Inside each wing of a flooded pool cleaner sits a foam float that keeps the machine upright. Its lift goes straight into the shell above; what is needed is a part that holds it up there on land and keeps grit off the foam. Heights are from the pool floor, y from the centreline. The float's plan is a trapezoid with 8 mm corners, 200 mm long at y = 68 and 70 mm at y = 140. Its sides lean in 1° toward the top. Its underside is at 89, with every edge there rounded to 1.5 mm, and it has two tapered holes, 14.4 mm wide at the bottom, at x = ±20, y = 100. Above these, two shell bosses of 7.5 mm end at 107 and take 2.9 × 9.5 mm screws. A filter sponge lies below with its top at 81, and a shell rib stands inboard at y = 61. The load is the float's own weight, plus any water that stays in the part when the machine is lifted out. Chlorinated water; 60,000 a year.

The load is small, so the part is a plain tray in ASA, injection moulded with 3.2 mm walls. It follows the float's sides with a gap that the draft opens from 0.16 mm at the floor to 0.64 mm at the rim, so the foam must not come out oversize. Its sides rise to 103, which shields the foam's lower edge; its underside at 85.8 clears the sponge by more than 4 mm.

Two hollow posts stand up through the float's holes and butt on the shell's bosses at 107. The screws therefore clamp plastic on plastic, and the foam is never crushed. Each post is 14 mm wide at its foot and cored from below, which keeps its wall near the rest and lets the screw's head sit deep inside. With 3.2 mm under the head, a 9.5 mm screw has 6.3 mm left for the boss.

Three drain holes of 6 mm in the floor lie under the foam, which rests on them on land, so they drain the part slowly at best. Little water can stay: the gap round the foam, about 430 × 14 × 0.4 mm, holds 2.4 cm³, and the float's two holes, round the posts and bosses, about 1.3 cm³ each. That adds about 5 g to the lift. One degree of draft and rounded corners free it from the mould.

The part in CadQuery (millimetres):

```python
"""Float cover. Holds a float up against the shell's ribs, and keeps the grit off it"""

import cadquery as cq

DRAFT = 1
BLEND = 1.5
RIB_BLEND = 0.8
CLEAR = 3.2
FLOAT_HALF = (100, 35)
FLOAT_Y = (68, 140)
FLOAT_Z = 89
FLOAT_SEAT, FLOAT_POSTS = 107, [(-20, 100), (20, 100)]
FLOAT_R, CRADLE_T, CRADLE_Z, CRADLE_TUBE, CRADLE_DRAIN = 8, 3.2, 103, 14, 6


def edges_at(body, z):
    """The level edges at that height."""
    return body.edges().filter(lambda e: e.BoundingBox().zmin > z - 0.1 and e.BoundingBox().zmax < z + 0.1)


def posts(points, d, z0, z1, draft=DRAFT):
    """Round bosses or cored holes, d across at z0, that narrow toward z1 (widen, with a negative draft)."""
    return cq.Workplane("XY", origin=(0, 0, z0)).pushPoints(points).circle(d / 2).extrude(z1 - z0, taper=draft)


def float_prism(grow, z0, z1, draft):
    """The plan of the left float, grown, from z0 toward z1."""
    side = list(zip(FLOAT_HALF, FLOAT_Y))
    corners = side + [(-x, y) for x, y in side[::-1]]
    outline = cq.Wire.makePolygon([cq.Vector(x, y, z0) for x, y in corners], close=True)
    outline = outline.fillet2D(FLOAT_R, outline.Vertices())
    return (
        cq.Workplane("XY", origin=(0, 0, z0))
        .add(outline)
        .toPending()
        .offset2D(grow)
        .extrude(z1 - z0, taper=draft)
    )


under = FLOAT_Z - CRADLE_T
cover = float_prism(CRADLE_T + 0.4, CRADLE_Z, under, DRAFT)
cover = edges_at(cover, under).fillet(CRADLE_T + BLEND)
cover = cover.cut(float_prism(0.4, CRADLE_Z, FLOAT_Z, DRAFT))

cover = cover.union(posts(FLOAT_POSTS, CRADLE_TUBE, FLOAT_Z, FLOAT_SEAT))
cover = edges_at(cover, FLOAT_Z).fillet(BLEND)
cover = cover.cut(posts(FLOAT_POSTS, CRADLE_TUBE - 5.6, under, FLOAT_SEAT - CRADLE_T))
cover = edges_at(cover, FLOAT_SEAT - CRADLE_T).fillet(RIB_BLEND)
cover = cover.cut(posts(FLOAT_POSTS, CLEAR, FLOAT_SEAT - CRADLE_T, FLOAT_SEAT, -DRAFT))

drains = [(x, FLOAT_Y[0] + 12) for x in (-FLOAT_HALF[0] / 2, 0, FLOAT_HALF[0] / 2)]
cover = cover.cut(posts(drains, CRADLE_DRAIN, under, FLOAT_Z, -DRAFT))

result = cover
```
